A floor-cleaning robot has a level steel plate behind its front bumper, and this part covers that plate and sheds water and dirt from it. Measured from the axis of a safety scanner and from the plate's top face, the plate reaches 101 mm ahead and 483 mm to each side, with 203 mm corner radii, a front arc of 1,430 mm radius and 68 mm straights between them; it ends 163 mm behind the axis, but 60 mm behind it between ±290 mm, to leave the steered wheel room; four M4 posts end 21 mm up, at 10 mm ahead and ±170, and 95 mm behind and ±385. The scanner is 64 mm across and looks out from 28 mm upward, two steel hangers rise 320 to 326 mm from the centre line between 152 and 77 mm behind the axis, and 300 covers a year must stand kicks and detergent.

The scanner must see over the cover, so its top lies 24 mm above the plate, 4 mm under the beam. It is a wide, shallow shell, about 945 × 254 mm. At 300 a year I vacuum form it in 3 mm ABS and trim it on a router, since one simple tool is enough.

The outer flank slopes at 45°, which sheds water and frees the part from its tool, and an 8 mm radius rounds it into the top. The flank ends 0.5 mm above the plate, so the cover sits on the four posts and not on its rim. Each post has a 4.5 mm hole.

The scanner passes through a 68 mm hole with 2 mm all round. Behind it the sheet is cut away between ±340 mm, with 40 mm corner radii, and this clears the hangers by at least 8 mm. What remains is a front band with two short arms that reach the rear posts.

The part in build123d (millimetres):

```python
"""Chin cover. x runs ahead from the rear axle, y to the left and z up from the floor: the scanner's axis is at x = 955, y = 0, and the plate's top face at z = 164."""

import math
from build123d import *

BUMPER_D, BUMPER_Z, BUMPER_Y, BUMPER_END, BUMPER_R, BUMPER_TURN = 34, 143, 480, 755, 200, 80
BUMPER_STRAIGHT, CHIN_X, CHIN_H = 68, 792, 25
CHIN_Z = BUMPER_Z + BUMPER_D / 2
CHIN_POSTS = [(860, -385), (965, -170), (965, 170), (860, 385)]
SCANNER_X = 955
UP = (0, 0, 1)
AHEAD = (1, 0, 0)
LEFT = (0, 1, 0)
UNDER = (Align.CENTER, Align.CENTER, Align.MAX)
CUT, KEEP = Mode.SUBTRACT, Mode.INTERSECT


def sin(a):
    return math.sin(math.radians(a))


def cos(a):
    return math.cos(math.radians(a))


def at(point, z=UP, x=None):
    """A place with its z axis along z."""
    z = Vector(z).normalized()
    x = Vector(x or (AHEAD if abs(z.X) < 0.8 else LEFT))
    return Location(Plane(point, x - z * x.dot(z), z))


def outline(corners):
    """A face through corners (u, v) or (u, v, radius)."""
    points = [Vector(c[0], c[1]) for c in corners]
    runs = []
    for k, (corner, p) in enumerate(zip(corners, points)):
        r = corner[2] if len(corner) > 2 else 0
        a, b = (points[k - 1] - p).normalized(), (points[(k + 1) % len(points)] - p).normalized()
        half = a.get_angle(b) / 2
        lead = r * cos(half) / sin(half)
        runs.append((p + a * lead, p + (a + b).normalized() * (r / sin(half) - r), p + b * lead) if r else (p, p, p))
    edges = []
    for (a, m, b), following in zip(runs, runs[1:] + runs[:1]):
        if (a - b).length > 1e-6:
            edges.append(Edge.make_three_point_arc(a, m, b))
        if (b - following[0]).length > 1e-6:
            edges.append(Edge.make_line(b, following[0]))
    face = Face(Wire(edges))
    return face if face.normal_at().Z > 0 else -face


def bores(d, depth, places, above=0.0):
    """Round holes in the part at hand, down the z axis of each place."""
    with Locations(*[p * Pos(0, 0, above) for p in places]):
        Cylinder(d / 2, depth + above, align=UNDER, mode=CUT)


def prism(face, plane, length):
    return Solid.extrude(plane * face, plane.z_dir * length)


BUMPER_BOW = (BUMPER_Y - BUMPER_R * (1 - cos(BUMPER_TURN)) - BUMPER_STRAIGHT * sin(BUMPER_TURN)) / cos(BUMPER_TURN)  # the radius of its middle


def bumper_line(inset=0.0, start=BUMPER_END):
    """The bumper's middle line at z = 0, or a line inset from it."""
    centre = Vector(BUMPER_END + BUMPER_STRAIGHT, BUMPER_R - BUMPER_Y)
    corner = [centre + Vector(sin(a), -cos(a)) * (BUMPER_R - inset) for a in (0, BUMPER_TURN / 2, BUMPER_TURN)]
    near = [Vector(start, corner[0].Y), *corner, corner[2] + Vector(cos(BUMPER_TURN), sin(BUMPER_TURN)) * BUMPER_STRAIGHT]
    nose = Vector(near[-1].X + (BUMPER_BOW - inset) * (1 - sin(BUMPER_TURN)), 0)
    q = [*near, nose, *[Vector(v.X, -v.Y) for v in reversed(near)]]
    return [Edge.make_line(*run) if len(run) == 2 else Edge.make_three_point_arc(*run) for run in (q[:2], q[1:4], q[3:5], q[4:7], q[6:8], q[7:10], q[9:])]


def chin_outline(inset, start):
    line = bumper_line(inset, start)
    return Wire([*line, Edge.make_line(line[-1] @ 1, line[0] @ 0)])


def chin_form(wall=0.0, below=0.0):
    """Its flank slopes at 45 degrees."""
    low, top = CHIN_Z + 4.5, CHIN_Z + CHIN_H + 3
    inset = lambda z: 6 + (z - low) + wall * math.sqrt(2)
    form = Solid.make_loft([Pos(0, 0, z) * chin_outline(inset(z), CHIN_X - 12) for z in (low - below, top - wall)], True)
    return form.fillet(8 - wall, form.edges().group_by(Axis.Z)[-1].sort_by(Axis.X)[1:])


with BuildPart() as p:
    add(chin_form())
    add(chin_form(3, 1), mode=CUT)
    add(prism(Face(chin_outline(7.5, CHIN_X - 6)), Plane.XY.offset(CHIN_Z), 40), mode=KEEP)
    add(prism(outline([(700, -600), (CHIN_X, -600), (CHIN_X, -340), (900, -340, 40), (900, 340, 40), (CHIN_X, 340), (CHIN_X, 600), (700, 600)]), Plane.XY.offset(CHIN_Z), 60), mode=CUT)
    top = CHIN_Z + CHIN_H + 3
    bores(68, 4, [at((SCANNER_X, 0, top))])
    bores(4.5, 4, [at((x, y, top)) for x, y in CHIN_POSTS])

result = p.part
```
